One of four legs of a 37 kg training drone; it leans 20° inward toward the top.
- Datum: the skid's axis, measured up the leg. All fittings are made for a 20 mm round.
- Foot fitting: a shoulder at 13 carries the leg, the grip ends at 35, and an M3 bolt crosses at 23, square to the skid.
- Cross rungs pinch the leg at 137 and 353. The upper one carries the battery, and an M3 screw from the leg's outer side must fix its height.
- Top socket: grips from 466 to a shoulder at 503.
- Worst landing: 544 N straight up at the skid. The leg must not stay bent.
- Wet grass, stones. Schools replace legs themselves.
- 8,000 a year.

The landing force acts 466 × sin 20° = 159 mm to the side of the socket's mouth, so the leg must carry 544 N × 0.159 m = 87 N·m there. A 20 mm tube with a 2 mm wall has a section modulus of 464 mm³, which gives 187 MPa. 6061-T6 yields at 275, so it springs back, with a margin of nearly a half.

The two shoulders fix the length at 490 mm. The tube is sawn, drilled and tapped in one jig, then anodised black; a school can swap it without any matched parts.

The foot bolt's 3.2 mm hole goes through both walls, near the lower end, where there is little bending. The M3 hole for the upper rung is tapped in the outer wall only. A landing stretches the inner wall, and a hole there could start a crack. A second tapped hole of the same kind sits 48 mm lower.

CAD program (FreeCAD, mm):

```python
"""Leg."""

import FreeCAD as App
import Part
from FreeCAD import Vector

LEG_D, LEG_L, LEG_START = 20, 490, 13
LEG_WALL = 2                                                # a leg yields at about 800 N on its foot, nearly nine times its share of the take-off weight
TEE_BOLT = 23
UPPER_RUNG = 353
SPARE_HOLE = 305


def peg(at, way, d, length):
    """A round boss or hole from a point along a direction."""
    return Part.makeCylinder(d / 2, length, Vector(*at), Vector(*way))


UP = (0, 0, 1)

leg = peg((0, 0, LEG_START), UP, LEG_D, LEG_L)
leg = leg.cut(peg((0, 0, LEG_START), UP, LEG_D - 2 * LEG_WALL, LEG_L))
leg = leg.cut(peg((-LEG_D, 0, TEE_BOLT), (1, 0, 0), 3.2, 2 * LEG_D))
leg = leg.cut([peg((0, 0, z), (1, 0, 0), 3, LEG_D) for z in (SPARE_HOLE, UPPER_RUNG)])   # M3, in the outer wall only: a landing stretches the inner one

result = leg
Part.show(result)
```
